Frame of a 200 mm wafer prealigner, 300 a year; wafer above, drive below. Room 390 x 255 mm; whole stage under 5 kg. Millimetres from the turning axis, seen from below.

Prober: three M8, heads sunk above, at (-136.5, -128.3), (158.5, -128.3), (65.7, 44).
Vacuum fitting, 10-32: (0, -126.8), feeding the housing.
Wafer sensor, 16.4 x 31.8: (46, 27.5).
Cable clips, M3 from above: (18.9, -84.7), (-14, -136.6), (-111.8, -106.2).

Turned -45°: spindle housing, 28 spigot with O-ring, vacuum port 5 deep, M4 at radius 26; ball bushings 10 x 15 at (0, ±25); cover, M3 at (52, ±33), (-12, ±42.8); lever pivot, M3 at (52, ±18); rail, 70 x 7, at (74.5, 61); cylinder bracket, M4 at (80.3, 82.8 ±13.9), 2 mm pins at (80.3, 82.8 ±9.2), its finger passing through, x 31 to 73; slider stops, M3 at (44, 99.5), (44, 106.2), (106, 99.5), (106, 106.2); lift guard, M4 at (136.3, 49.9), (80.1, 106.1); cable seal, 12 hole, at (68, -12).

Turned -24.5°: setting slides, M3 at (-72.6, -105 ±15.6), (-41, -105 ±17); sensor head, open from (-17, -141) to (14.5, -74); lamp post, M3 at (-75, -100 ±4.6); cover of the slot above the slides, M2 from above at (-45.3, -127.5), (-45.3, -75), (-19.7, -127.5), (-19.7, -75).

Spindle, lift, slides and lamp must keep their places to each other, so one plate carries them all. It is milled from 6061 and anodised, 343 x 216 x 19 mm, and weighs an estimated 2.9 kg. Steel is 2.9 times as dense: over 8 kg, against 5 kg for the whole stage.

The 19 mm take the 15 mm bushings and leave a 4 mm floor. The M8 heads, 8 mm high, sit in counterbores 9 mm deep.

Vacuum runs inside the plate, through a straight 4 mm gallery gun-drilled from the port to the housing's bore. That bore is 30 mm wide down to 7.5 mm and 28 mm below. The gallery opens in the wide part, so the spigot's O-ring passes its mouth without being cut.

The rail lies in a pocket against a milled edge 1 mm high, which sets its direction. A window of 32 x 104 mm lets the sensor head through, and a 13.4 mm slot the finger.

The model, in build123d:

```python
"""Base plate, lying drive side up: z = 0 is the drive side, z = -19 the wafer side. The origin is a corner of the plate; the turning axis stands at AXIS."""

import math
from build123d import *

AXIS = (150, 157)
DRIVE_ANGLE, STAGE_ANGLE = -45, -24.5
PITCH = {1.6: 0.35, 2: 0.4, 2.5: 0.45, 3: 0.5, 4: 0.7, 5: 0.8}
CLEARANCE = {1.6: 1.8, 2: 2.4, 2.5: 2.9, 3: 3.4, 4: 4.5, 8: 8.4}
COUNTERBORE = {1.6: 3.3, 2: 4.3, 2.5: 5, 3: 6, 4: 8, 8: 14}
PORT_D = 4.826
PORT_PITCH = 0.794
PRESS, RING_PRESS = 0.02, 0.008  # the bore for a dowel pin, and for a bearing's ring, is so much under size
PILOT_RUN_ON = 0.8  # under the reamer, in a blind seat
DOWEL_D = 2
DOWEL_SEAT = 4
PLATE_L, PLATE_W, PLATE_T = 343, 216, 19
ARM_L, ARM_W, ARM_R, ARM_CORNER_R = 30, 41.3, 9.5, 4
REAR_STEP = (234.5, 209.5)
RELIEF_Y, RELIEF_ANGLE, RELIEF_DEPTH = 127.5, 33, 9.5
NOTCH_X, NOTCH_W, NOTCH_DEPTH, NOTCH_R = (128.8, 245.8), 15.6, 12.5, 6.5
MOUNT_HOLES = [(13.5, 28.7), (308.5, 28.7), (215.7, 201)]
SPARE_M5 = [(181.4, 20.5), (228, 20.5), (204.7, 37)]
SPARE_M3 = (327.5, 98.5)
HOLE_ROWS, SPARE_X = (-127.5, -75), -59  # in the stage frame
WINDOW = ((-17.5, 14.8), (-147, -43))
STAGE_SLOT = ((-37, -27), (-147, -57))
CROSS_GROOVE = ((-33, -13), (-60, -55.5), (-PLATE_T, -13))  # on the wafer side, from the window
SLOT_COVER_SCREWS = [(x, y) for x in (-45.3, -19.7) for y in HOLE_ROWS]
SLOT_COVER_THREAD = 6.2
FINGER_SLOT, FINGER_SLOT_W = (27, 122.7), 13.4
PORT_Y, PORT_Z, PORT_POCKET_W = 30.2, -5, 16.4
GALLERY_D = 4
CABLE_RELIEF = ((144.5, 162), (-6, 14), (-PLATE_T, -16))
LIFT_POCKET, RAIL_EDGE_H = ((34, 115), (29.5, 73), (-PLATE_T, -12)), 1
WIRE_HOLE, WIRE_HOLE_D = (68, -12), 10
CABLE_SEAL_SEAT_D = 12
CABLE_SEAL_Z = -7
WAFER_SENSOR_AT, WAFER_SENSOR = (196, 184.5), (16.4, 31.8, 13.5)
WAFER_SENSOR_Z = -14
WAFER_SENSOR_EYE = (0, 4)
WAFER_SENSOR_SCREWS = [(4, 12.5), (4, -10)]
EYE_HOLE_D = 9
COVER_SCREWS = [(x, side * y) for x, y in ((52, 33), (-12, 42.8)) for side in (-1, 1)]
SPIGOT_D = 28
SEAL_GROOVE_DEPTH = 1.2
FLANGE_SEAL_D = 32
FLANGE_GROOVE_W = 2.2
BORE_STEP_D, BORE_STEP_Z, BORE_LEAD_IN = 30, -7.5, 0.7
HOUSING_SCREW_R, HOUSING_SCREW_ANGLES = 26, (0, 120, 240)
WAFER_D = 200
CYLINDER_Y = 82.8
BRACKET_X = 80.3
BRACKET_HOLES = (-13.9, 13.9)
BRACKET_DOWELS = (-9.2, 9.2)
LIFT_R = 25
LIFT_RODS = [(0, -LIFT_R), (0, LIFT_R)]
BUSHING_D, BUSHING_L, ROD_HOLE_D = 10, 15, 5.5  # LM5UU
PIVOT_X = 45
PIVOT_SCREWS = [(7, -18), (7, 18)]
RAIL_X, RAIL_Y, RAIL, RAIL_HOLES = 74.5, 61, (70, 7, 4.8), range(-30, 31, 15)  # MGN7H
STOP_X = (44, 106)
STOP_Y = 94
STOP_HOLES = (5.5, 12.2)
GUARD_SCREWS = [(136.3, 49.9), (80.1, 106.1)]
STAGE_Y = -105
X_AT = (-55.8, STAGE_Y, 9.3)
Z_AT = (-21.9, STAGE_Y, 20.5)
BASE_T = 9.3
STAGE_SCREWS = [(x, side * y) for x, y in ((-16.8, 15.6), (14.8, 17)) for side in (-1, 1)]
Z_CARRIAGE_T = 8.1
HEAD_BRACKET_T = 3.2
BEAM_Z = 6.1
HEAD_AT = (Z_AT[0] + Z_CARRIAGE_T + HEAD_BRACKET_T, STAGE_Y, 0)
LAMP_SCREWS = [(-70.5, -4.6), (-70.5, 4.6)]
CLIPS = [((175, 68), 55), ((143, 23), 110), ((45, 54), 115)]
CLIP_REACH = 7.5
CLIP_THREAD = 6
Y = Vector(0, 1, 0)
Z = Vector(0, 0, 1)
UPRIGHT = (Align.CENTER, Align.CENTER, Align.MIN)


def aim(at, way, across=None):
    """A place at a point, with its z along way and its x along across."""
    return Plane(origin=at, x_dir=across, z_dir=way).location


def polar(radius, angle):
    return radius * math.cos(math.radians(angle)), radius * math.sin(math.radians(angle))


def both(width, middle=0):
    return middle - width / 2, middle + width / 2


def core_drill(d, pitch):
    return round((d - pitch) * 20) / 20


def pilot_drill(d):
    return round(d - 0.2, 1)


ON_DRIVE, ON_STAGE = (Location((*AXIS, 0), angle) for angle in (DRIVE_ANGLE, STAGE_ANGLE))
ON_X = ON_STAGE * Location(X_AT)
ON_LAMP = ON_STAGE * Location((HEAD_AT[0] + BEAM_Z, -WAFER_D / 2, -PLATE_T))
ON_CLIPS = [aim((*at, -PLATE_T), -Z, (*polar(1, heading + 90), 0)) for at, heading in CLIPS]


def block(x, y, z, mode=Mode.ADD):
    with Locations((x[0], y[0], z[0])):
        Box(x[1] - x[0], y[1] - y[0], z[1] - z[0], align=Align.MIN, mode=mode)


def pocket(x, y, z, radius, mode=Mode.SUBTRACT):
    with BuildPart(mode=Mode.PRIVATE) as cutter:
        with BuildSketch(Plane.XY.offset(z[0])), Locations((sum(x) / 2, sum(y) / 2)):
            RectangleRounded(x[1] - x[0], y[1] - y[0], radius)
        extrude(amount=z[1] - z[0])
    add(cutter.part, mode=mode)


def turned(profile, mode=Mode.ADD):
    """A profile of (radius, z) points, revolved about z."""
    with BuildPart(mode=Mode.PRIVATE) as body:
        with BuildSketch(Plane.XZ):
            Polygon(*profile, align=None)
        revolve(axis=Axis.Z)
    add(body.part, mode=mode)


def groove(inside, outside, z):
    """A ring groove about z, between two diameters."""
    turned([(inside / 2, z[0]), (outside / 2, z[0]), (outside / 2, z[1]), (inside / 2, z[1])], Mode.SUBTRACT)


def boss(at, way, d, length, mode=Mode.ADD):
    with Locations(aim(at, way)):
        Cylinder(d / 2, length, align=UPRIGHT, mode=mode)


def drill(at, way, d, depth):
    boss(at, way, d, depth, Mode.SUBTRACT)


def tap(at, way, d, depth, pitch=None):
    """A blind thread; its core hole runs on for the tap's lead."""
    pitch = pitch or PITCH[d]
    drill(at, way, core_drill(d, pitch), depth + 2 * pitch)
    drill(at, way, d, depth)


def ream(at, way, d, depth, run_on=PILOT_RUN_ON):
    """A blind seat; its pilot hole runs on under the reamer."""
    drill(at, way, pilot_drill(d), depth + run_on)
    drill(at, way, d, depth)


def counterbore(at, way, d, depth, seat):
    drill(at, way, CLEARANCE[d], depth)
    drill(at, way, COUNTERBORE[d], seat)


def sink(at, way, d):
    with Locations(aim(at, way)):
        Cone(d / 2, 0, d / 2, align=UPRIGHT, mode=Mode.SUBTRACT)


under, through = -PLATE_T, (-PLATE_T, 0)
with BuildPart() as plate:
    with BuildSketch() as outline:
        Polygon((0, 0), (PLATE_L, 0), (PLATE_L, REAR_STEP[1]), REAR_STEP, (REAR_STEP[0], PLATE_W), (ARM_L, PLATE_W), (ARM_L, ARM_W), (0, ARM_W), align=None)
        fillet(outline.vertices().sort_by_distance((ARM_L, ARM_W, 0))[0], ARM_R)
        fillet(outline.vertices().sort_by_distance((0, 0, 0))[0], ARM_CORNER_R)
        with Locations([(x, 0) for x in NOTCH_X]):
            RectangleRounded(NOTCH_W, 2 * NOTCH_DEPTH, NOTCH_R, mode=Mode.SUBTRACT)
    extrude(amount=under)
    with Locations(Location((ARM_L, RELIEF_Y, 0), RELIEF_ANGLE)):
        block((-ARM_L, PLATE_W), (0, PLATE_W), (-RELIEF_DEPTH, 0), Mode.SUBTRACT)
    for at in MOUNT_HOLES:
        counterbore((*at, under), Z, 8, PLATE_T, 9)  # the bolt heads lie on the wafer side
        sink((*at, 0), -Z, 9.6)
    for at in SPARE_M5:
        tap((*at, 0), -Z, 5, 14)
    tap((*SPARE_M3, 0), -Z, 3, 8)

    # Vacuum port, 10-32 UNF, and its gallery to the spindle
    with BuildSketch(Plane.XZ), Locations((AXIS[0], 0)):
        SlotCenterToCenter(-2 * PORT_Z, PORT_POCKET_W, rotation=90)
    extrude(amount=-PORT_Y, mode=Mode.SUBTRACT)
    tap((AXIS[0], PORT_Y, PORT_Z), Y, PORT_D, 7, PORT_PITCH)
    drill((AXIS[0], PORT_Y, PORT_Z), Y, GALLERY_D, AXIS[1] - PORT_Y)

    pocket(*CABLE_RELIEF, 5)
    with Locations(ON_CLIPS):
        tap((CLIP_REACH, 0, 0), -Z, 3, CLIP_THREAD)
    with Locations(WAFER_SENSOR_AT):
        pocket(both(WAFER_SENSOR[0] + 0.6), both(WAFER_SENSOR[1] + 0.6), (WAFER_SENSOR_Z, 0), 2.7)
        drill((*WAFER_SENSOR_EYE, under), Z, EYE_HOLE_D, PLATE_T)
        for at in WAFER_SENSOR_SCREWS:
            counterbore((*at, under), Z, 2.5, PLATE_T, 3)

    with Locations(ON_STAGE):
        pocket(*WINDOW, through, 3.2)
        pocket(*STAGE_SLOT, through, 2.7)
        pocket(*CROSS_GROOVE, 2.1)
        for y in HOLE_ROWS:
            drill((SPARE_X, y, 0), -Z, CLEARANCE[4], PLATE_T)
        for at in SLOT_COVER_SCREWS:
            tap((*at, under), Z, 2, SLOT_COVER_THREAD)
            drill((*at, 0), -Z, CLEARANCE[2], PLATE_T - SLOT_COVER_THREAD - 2 * PITCH[2])
    with Locations(ON_X), Locations(STAGE_SCREWS):
        counterbore((0, 0, under - BASE_T), Z, 3, PLATE_T, 4.5)
    with Locations(ON_LAMP), Locations(LAMP_SCREWS):
        tap((0, 0, 0), Z, 3, 8)

    with Locations(ON_DRIVE):
        drill((0, 0, 0), -Z, SPIGOT_D, PLATE_T)
        drill((0, 0, 0), -Z, BORE_STEP_D, -BORE_STEP_Z)  # the spigot's seal passes clear of the gallery's mouth
        sink((0, 0, BORE_STEP_Z), -Z, SPIGOT_D + 2 * BORE_LEAD_IN)
        groove(FLANGE_SEAL_D, FLANGE_SEAL_D + 2 * FLANGE_GROOVE_W, (-SEAL_GROOVE_DEPTH, 0))
        for at in LIFT_RODS:
            drill((*at, 0), -Z, BUSHING_D - RING_PRESS, BUSHING_L)
            drill((*at, 0), -Z, ROD_HOLE_D, PLATE_T)
            sink((*at, 0), -Z, BUSHING_D + 1)
        for angle in HOUSING_SCREW_ANGLES:
            tap((*polar(HOUSING_SCREW_R, angle), 0), -Z, 4, 8.5)
        for at in COVER_SCREWS:
            tap((*at, 0), -Z, 3, 7.5)
        drill((*WIRE_HOLE, 0), -Z, WIRE_HOLE_D, PLATE_T)
        sink((*WIRE_HOLE, 0), -Z, WIRE_HOLE_D + 2)
        drill((*WIRE_HOLE, CABLE_SEAL_Z), -Z, CABLE_SEAL_SEAT_D, PLATE_T)
        sink((*WIRE_HOLE, under), Z, CABLE_SEAL_SEAT_D + 2)
        length, (near, far), (_, floor) = LIFT_POCKET
        pocket(length, (near, far), (under, floor - RAIL_EDGE_H), 5.5)
        pocket(length, (near, RAIL_Y + RAIL[1] / 2), (under, floor), 5.5)  # the rail is laid against this edge
        for y in BRACKET_DOWELS:
            ream((BRACKET_X, CYLINDER_Y + y, 0), -Z, DOWEL_D - PRESS, DOWEL_SEAT)
        for x in RAIL_HOLES:
            tap((RAIL_X + x, RAIL_Y, LIFT_POCKET[2][1]), Z, 2, 4.5)
        for y in BRACKET_HOLES:
            counterbore((BRACKET_X, CYLINDER_Y + y, under), Z, 4, PLATE_T, 12)
        for x, y in PIVOT_SCREWS:
            tap((PIVOT_X + x, y, under), Z, 3, 7.5)
        for x in STOP_X:
            for y in STOP_HOLES:
                tap((x, STOP_Y + y, under), Z, 3, 6.5)
        for at in GUARD_SCREWS:
            drill((*at, 0), -Z, CLEARANCE[4], PLATE_T)
    with BuildSketch(Plane(ON_DRIVE)), Locations((sum(FINGER_SLOT) / 2, CYLINDER_Y)):
        SlotOverall(FINGER_SLOT[1] - FINGER_SLOT[0], FINGER_SLOT_W)
    extrude(amount=under, mode=Mode.SUBTRACT)

result = plate.part
```
